- Closes one end of a chiller's condenser and holds up the front of the shelf that carries its bath. One at each end: 4,000 a year.
- Datum: floor under the cabinet's front middle; x right, y back, z up. Right end described; the left mirrors it.
- Fin pack: ends at x = 80, y = 30 to 80.
- Twenty copper tubes, 8 mm, pass through and are then expanded to 8.28 mm: y = 42.5 and 67.5, z = 52.5 to 277.5 in steps of 25.
- Base top z = 16.5 and shelf underside z = 313.5, each with M4 screws at x = 90, y = 50 and 82.
- Fan shroud: front face y = 100; M4 screws at x = 90, z = 65 and 265.
- Pipes run upright and lengthwise beyond x = 99.
- Load: 150 N down, at worst all on one plate.

Three neighbours screw on from three sides, so the plate is a web with three outward flanges: bottom, top and rear. Each reaches x = 97, clear of the pipes. I fold it from 1.2 mm galvanised steel after turret punching.

All holes and flanges lie symmetrically about mid-height, z = 165. Turned upside down, the same piece therefore serves as the left end, and one part number covers both.

Tube holes are 8.2 mm: loose enough to lace the tubes through, and tight once these grow to 8.28. The tubes then also steady the thin web. If the shelf pressed only at the screws, 9.4 mm out from the web, 150 N would bend the flange with 6 × 150 × 9.4 / (54.6 × 1.2²) = 108 MPa, still below yield.

Six M4 clinch nuts sit in the flanges, because no spanner gets between them once the condenser stands in the cabinet. The flanges stop short of each other at the corners, so the brake can fold each one freely.

The part in build123d (millimetres):

```python
"""End plate."""

from itertools import pairwise
from build123d import *

UP, DOWN, LEFT, RIGHT, FORE, AFT = (0, 0, 1), (0, 0, -1), (-1, 0, 0), (1, 0, 0), (0, -1, 0), (0, 1, 0)
PLAN = Plane.XY
FRONT = Plane.XZ
CUT = Mode.SUBTRACT
BOTH = (-1, 1)


def at(point, way=UP, x=None):
    """A place whose z axis points that way."""
    return Plane(point, x_dir=x, z_dir=way).location


HALF = 115
DEPTH = 445
SKIN, CHASSIS, BASE_T, PARTITION_T = 1, 1.2, 2.5, 2  # sheet thicknesses
CLINCH = {3: (4.2, 6.3, 1.5), 4: (5.4, 7.9, 2), 5: (6.4, 8.7, 2)}  # self-clinching nuts: hole, body, height
FOOT_H = 14
FOOT_IN = 25
FLOOR = FOOT_H + BASE_T
LIP_Y = 15
SWITCH_Y = 62
BREAKER_Z = 463
SHELF_Z = 313.5
SHELF_TOP = SHELF_Z + CHASSIS
PARTITION_Y = 90
BRACKET_X = 26
RAIL_H = 7.5
DECK_SCREW_Y = 26
DECK_PLAY = 0.3  # a side, over the coated panels
FIN_HALF = 80
FIN_Y = 55
ROWS = 10
ROW = 25
CONDENSER_Z = (FLOOR + SHELF_Z) / 2
SHROUD_Y = 100
ROW_Z = [CONDENSER_Z + (k - (ROWS - 1) / 2) * ROW for k in range(ROWS)]
HAIRPIN_D = 8
P_CLIP_SCREW = 17.5
P_CLIP_LEGS = 1.7
DRIER_X = 95
ACCUMULATOR_XY = (68, 207)
BREAKER_AT = at((BRACKET_X + RAIL_H, SWITCH_Y, BREAKER_Z), RIGHT, AFT)
RELAY_AT = at((-30, PARTITION_Y, 360), FORE, LEFT)
STRIP_AT = at((38, PARTITION_Y, 360), FORE, RIGHT)
P_CLIPS = Location((DRIER_X, 195, FLOOR), 180), Location((42, ACCUMULATOR_XY[1], FLOOR), -90)  # capillary, suction line
FEET = [at((s * 89, y, FOOT_H), DOWN) for s in BOTH for y in (FOOT_IN, DEPTH - FOOT_IN)]
DECK_SCREWS = [at((s * (HALF + DECK_PLAY + SKIN), y, 524), (s, 0, 0)) for s in BOTH for y in (DECK_SCREW_Y, DEPTH - DECK_SCREW_Y)]
REAR_SCREWS = [at((s * 96, DEPTH + SKIN, z), AFT) for s in BOTH for z in (60, 260, 460)]
UNDER_SCREWS = [at((s * 106, y, FOOT_H - SKIN), DOWN) for s in BOTH for y in (70, DEPTH / 2, DEPTH - 70)]
FASCIA_SCREWS = [at((s * 82, LIP_Y, z), FORE) for s in BOTH for z in (326, 529)]  # behind the grille and the deck's rim
TRAY_SCREWS = [at((s * 60, DEPTH + SKIN, SHELF_Z + 12), AFT) for s in BOTH]
SILL_SCREWS = [at((s * 55, DEPTH - 10, FOOT_H), DOWN) for s in BOTH]
CONDENSER_SCREWS = [at((s * 90, y, FOOT_H), DOWN) for s in BOTH for y in (50, 82)]
SHELF_SCREWS = [at((s * 90, y, SHELF_TOP)) for s in BOTH for y in (50, 82)]
SHROUD_SCREWS = [at((s * 90, SHROUD_Y + SKIN, CONDENSER_Z + t * 100), AFT) for s in BOTH for t in BOTH]
MAGNETS = [at((s * 62, LIP_Y, SHELF_Z + 12), FORE) for s in BOTH]
RAIL_SCREWS = [BREAKER_AT * Pos(s * 11, 0, 1 - RAIL_H) for s in BOTH]
RELAY_SCREWS = [RELAY_AT * Pos(s * 23.8, 0, 3) for s in BOTH]
STRIP_SCREWS = [STRIP_AT * Pos(s * 29.5, 0, 3) for s in BOTH]
P_CLIP_SCREWS = [clip * Pos(P_CLIP_SCREW, 0, P_CLIP_LEGS) for clip in P_CLIPS]
NUT_ROWS = [("Base-1", 5, FEET, BASE_T), ("Base-1", 4, UNDER_SCREWS, SKIN + BASE_T), ("Rear panel-1", 4, SILL_SCREWS, BASE_T + SKIN),
            ("Shelf-1", 4, MAGNETS + TRAY_SCREWS, SKIN + CHASSIS), ("Base-1", 5, P_CLIP_SCREWS, P_CLIP_LEGS + BASE_T),
            ("Partition-1", 4, RAIL_SCREWS, 1 + PARTITION_T), ("Partition-1", 4, RELAY_SCREWS + STRIP_SCREWS, 3 + PARTITION_T),
            *((piece, d, [seat for seat in seats if seat.position.X * side > 0], stack)
              for side, panel, plate in ((1, "Right panel-1", "End plate-1"), (-1, "Left panel-1", "End plate-2"))
              for piece, d, seats, stack in ((panel, 4, FASCIA_SCREWS + REAR_SCREWS, 2 * SKIN), (panel, 3, DECK_SCREWS, 2 * SKIN + DECK_PLAY),
                                             (plate, 4, SHELF_SCREWS, 2 * CHASSIS), (plate, 4, CONDENSER_SCREWS, BASE_T + CHASSIS), (plate, 4, SHROUD_SCREWS, SKIN + CHASSIS)))]
NUTS = {size: [(piece, seat * at((0, 0, -stack), DOWN)) for piece, d, seats, stack in NUT_ROWS if d == size for seat in seats] for size in CLINCH}


def rod(d, z0, z1, places=(Location(),), mode=Mode.ADD):
    """A cylinder along the z axis of each place."""
    with Locations(*places), Locations((0, 0, (z0 + z1) / 2)):
        Cylinder(d / 2, abs(z1 - z0), mode=mode)


def holes(seats, d, depth=4):
    rod(d, -depth, 0, seats, CUT)


def nut_holes(piece):
    for d, nuts in NUTS.items():
        for host, place in nuts:
            if host == piece:
                holes([place], CLINCH[d][0], BASE_T)


def strip(plane, path, span, t=SKIN, r=None):
    """Sheet that lies to the left of a path and is bent at each corner; span: its two edges on the third axis."""
    r, points = r or t, [Vector(p) for p in path]
    lefts = [(b - a).normalized().rotate(Axis.Z, 90) for a, b in pairwise(points)]
    sides = list(zip(lefts[:1] + lefts, lefts + lefts[-1:]))
    backs = [p + (a + b) * (t / (1 + a.dot(b))) for p, (a, b) in zip(points, sides)]
    start, end = sorted(v * sum(plane.z_dir) for v in span)
    with BuildPart() as sheet:
        with BuildSketch(plane.offset(start)) as section:
            Polygon(*points, *backs[::-1], align=None)
            for p, q, (a, b) in list(zip(points, backs, sides))[1:-1]:
                outer, inner = (p, q) if a.cross(b).Z > 0 else (q, p)
                fillet(section.vertices().sort_by_distance(outer)[0], r + t)
                fillet(section.vertices().sort_by_distance(inner)[0], r)
        extrude(amount=end - start, dir=plane.z_dir)
    return sheet.part


FIN_HOLES = [(s * ROW / 2, z - CONDENSER_Z) for s in BOTH for z in ROW_Z]
FIN_BORE = HAIRPIN_D + 0.2

x0, x1, y0, t = FIN_HALF, FIN_HALF + 17, FIN_Y - ROW, CHASSIS
with BuildPart() as plate:
    add(strip(FRONT, [(x1, SHELF_Z), (x0, SHELF_Z), (x0, FLOOR), (x1, FLOOR)], (y0 + 8, SHROUD_Y - 2 * t - 5), t))
    add(strip(PLAN, [(x1, SHROUD_Y), (x0, SHROUD_Y), (x0, y0)], (FLOOR + 2 * t, SHELF_Z - 2 * t), t))
    nut_holes("End plate-1")
    rod(FIN_BORE, 0, t, [at((x0, FIN_Y + y, CONDENSER_Z + z), RIGHT) for y, z in FIN_HOLES], CUT)

result = plate.part
```
